Inside a robot's touch-screen head we need one piece that presses the display into its bezel, carries the electronics and holds the head on the robot. 2,000 a year, dry.

Datum: the display's centre, x across, y up the screen, in mm. The display, 229 x 149, lies in front. Two foam strips, 12 x 140, at x ±86 push on it across a 1 mm gap; nothing else may touch it. The bezel has bosses for 2.9 mm screws at (±80, ±81). Behind, four M4 spacers lead to the robot at (±40, -14) and (±40, -52); their screws come from the display's side. A board, 110 x 64, sits behind on M3 standoffs at (±50, 0) and (±50, 54).

Two flat cables pass from front to back: the display's, up to 45 wide, at (0, 67), and the touch sensor's, 12 wide, at (36, 81).

People push on the head's top edge, y 88, with 150 N.

Everything meets in one plane, so a flat plate does all three jobs. I cut it by laser from aluminium 5052, 190 x 174 mm, just large enough for the bezel's screws and the foam strips.

The thickness comes from the screws. With the display only 1 mm away, the spacers' M4 heads must be flush, and a countersunk M4 head is 2.5 mm deep; 3.04 mm takes it whole. That is also strong enough. A push of 150 N at the top edge acts 102 mm above the upper spacers, which is 15.3 N m. Between the countersinks about 172 mm of width is left, so the stress is near 58 MPa, well under the yield of this alloy.

A slot of 50 x 10 mm lets the display's cable through, and an open notch in the upper edge, 16 mm wide, the touch sensor's tail, which can be laid in without threading. The board's standoffs are pressed into 4.2 mm holes.

The part in CadQuery (millimetres):

```python
"""Display clamp. The head's backbone: it stands on the spacers, holds the display in the bezel and carries the interface board"""

import cadquery as cq

CLAMP_T = 3.04
CLEAR = {3: 3.4, 4: 4.5, 5: 5.5, 6: 6.6, 8: 9}  # clearance holes for metric screws
SUNK_HEAD = 2.24  # ISO 10642 head, in screw diameters
STANDOFF_HOLE = 4.2


def four(x, y):
    """The corners of a centred rectangle."""
    return [(x, y), (-x, y), (-x, -y), (x, -y)]


CLAMP_SCREWS = four(80, 81)
HEAD_BOARD_Y = 27
HEAD_BOARD_HOLES = four(50, 27)
HEAD_BOARD_SCREWS = [(x, HEAD_BOARD_Y + y) for x, y in HEAD_BOARD_HOLES]
SPACERS = [(x, y - 33) for x, y in four(40, 19)]  # M4 hexagon spacers carry the display clamp on the head bracket
FLAT_CABLE_Y = 67
TOUCH_TAIL, TOUCH_SLOT = (36, 81), (16, 4, 1.5)  # the touch sensor's flat tail passes tape, bezel and clamp beside the display
DISPLAY_CLAMP = (190, 174, 8)


def rounded_plate(length, width, radius, at=(0, 0)):
    """A plate of the clamp's thickness with rounded corners."""
    return (
        cq.Workplane("XY")
        .center(*at)
        .rect(length, width)
        .extrude(CLAMP_T)
        .edges("|Z")
        .fillet(radius)
    )


clamp = (
    rounded_plate(*DISPLAY_CLAMP)
    # way for the touch sensor's tail
    .cut(rounded_plate(TOUCH_SLOT[0], 20, 3, at=(TOUCH_TAIL[0], DISPLAY_CLAMP[1] / 2)))
    # way for the display's flat cable
    .cut(rounded_plate(50, 10, 4, at=(0, FLAT_CABLE_Y)))
    .faces(">Z")
    .workplane(origin=(0, 0, CLAMP_T))
    .pushPoints(CLAMP_SCREWS)
    .hole(3.2)
    .pushPoints(HEAD_BOARD_SCREWS)
    .hole(STANDOFF_HOLE)
    .pushPoints(SPACERS)
    .cskHole(CLEAR[4], SUNK_HEAD * 4, 90)
)

result = clamp
```
